A coil spring returns the throttle, and its rear end needs something to push on that also guides the rod inside it. Dimensions run from the middle of the frame, along the swivel axis.

The frame's two 3 mm walls have their inner faces at ±29 mm. Each holds a plain bush, 8 mm bore, with a 1 mm flange on the inside. Brackets pass close outside, so stay within ±32 mm. The rod's axis crosses the swivel axis 12 mm to the left. The rod is 9.95 mm in diameter and slides in a wrapped bush, 12 mm outside and 10 mm long. The spring is 19 mm outside and pushes with up to 390 N. As the pedal moves, the rod changes its angle by about 1°, and the part must follow freely.

400 a year, in dry rooms.

Since the rod's angle changes, I let the part swivel on two stubs in the walls' bushes instead of fixing it. It is one piece of 11SMnPb30, turned, milled flat on two sides, bored and blackened.

The body is 55.6 mm long, for 0.4 mm of play between the flanges. The stubs are 7.95 mm in diameter and reach 31.7 mm from the middle, inside the 32 mm limit.

A 22 mm round with flats 10 mm apart has faces 19.6 mm high, so the 19 mm spring sits fully on metal. Ten millimetres is also the length of the guide bush.

The bore is 12 mm to the left, so the left stub takes more: 390 × 42.5 / 61 = 270 N. That bends the section through the bore with 270 × 18.5 = 5 N m, about 40 MPa, so the part needs no stronger steel.

CAD program (OpenSCAD, mm):

```openscad
// Long seat.

$fn = 96;

INSIDE = 58;
ARM_OFFSET = 12;
BUSH_OD = 12;
BUSH_T = 1;
// a seat's stubs turn in 8 mm bushes
SEAT_D = 22;
SEAT_T = 10;
STUB_D = 7.95;
STUB_L = 3.9;
SEAT_PLAY = 0.4;

eps = 0.01;

function seat_width(span) = span - 2 * BUSH_T - SEAT_PLAY;

module long_seat() {
    span = INSIDE;
    bore_x = -ARM_OFFSET;
    d = SEAT_D;

    difference() {
        intersection() {
            rotate([0, 90, 0])
                union() {
                    cylinder(d = d, h = seat_width(span), center = true);
                    cylinder(d = STUB_D, h = seat_width(span) + 2 * STUB_L, center = true);
                }
            cube([2 * span, 2 * d, SEAT_T], center = true);
        }
        translate([bore_x, 0, 0])
            cylinder(d = BUSH_OD, h = SEAT_T + 2 * eps, center = true);
    }
}

long_seat();
```
